If its controller fails, a robot's shoulder must be halted by metal, and this piece is the fixed half of that stop. It sits on the flange of a reducer, under some of the M8 screws that stand every 22.5° on a 175 mm circle; an aluminium lug on the moving arm, from 81.5 mm radius outward and starting 10 mm above the flange, must meet it on a radial face 5.25° past a screw's centre. The reducer's nose fills the space inside 79 mm radius, the arm's recess ends at 99 mm radius, and 36 mm above the flange is free, screw heads included. The drive can push with 1,830 N m; 150 are needed a year.

At about 88.5 mm radius, 1,830 N m is a push of 20.7 kN. The block is 24 mm thick, so it overlaps the lug by 14 mm in height, and by 14 mm radially. That makes 105 MPa on the aluminium, which it can bear. An impact at speed adds to this and remains to be tested.

The block is an arc from 79.5 to 95.5 mm radius. It clears the reducer's nose by 0.5 mm and leaves 3.5 mm of metal beside each 9 mm hole. It spans 78° to take in four screws. Their friction may not hold 20.7 kN, so the block can slip by the holes' play, and then the screws carry about 140 MPa in shear. Two screws would see twice that.

With 8 mm heads on top it stands 32 mm high, 4 mm below the recess floor. I mill it from C45, which keeps its face under repeated blows better than mild steel, then tumble and blacken it.

The part in CadQuery (millimetres):

```python
"""Shoulder stop."""

import math
import cadquery as cq

CLEAR = {3: 3.4, 4: 4.5, 5: 5.5, 6: 6.6, 8: 9, 10: 11, 12: 13.5, 14: 15.5, 16: 18}
GEAR_PCD = 175
GEAR_SCREW = 8
CASE_SCREWS = 16
# a block under the case screws: its middle and half its span, in degrees
STOP_AT = 270
STOP_HALF = 39
STOP_THICK = 24


def polar(r, angle):
    return r * math.cos(math.radians(angle)), r * math.sin(math.radians(angle))


def stop_holes():
    """The case screws that pass through a stop block."""
    angles = [(k + 0.5) * 360 / CASE_SCREWS - STOP_AT for k in range(CASE_SCREWS)]
    return [polar(GEAR_PCD / 2, a) for a in angles if abs(a) < STOP_HALF]


def sector(radii, angles):
    """The outline between two radii and two angles."""
    inner, outer = ([polar(r, a) for a in (angles[0], sum(angles) / 2, angles[1])] for r in radii)
    return (
        cq.Workplane("XY")
        .moveTo(*outer[0])
        .threePointArc(outer[1], outer[2])
        .lineTo(*inner[2])
        .threePointArc(inner[1], inner[0])
        .close()
    )


def stop_block():
    return (
        sector((GEAR_PCD / 2 - GEAR_SCREW, GEAR_PCD / 2 + GEAR_SCREW), (-STOP_HALF, STOP_HALF))
        .extrude(STOP_THICK)
        .faces(">Z")
        .workplane(origin=(0, 0, 0))
        .pushPoints(stop_holes())
        .hole(CLEAR[GEAR_SCREW])
    )


result = stop_block()
```
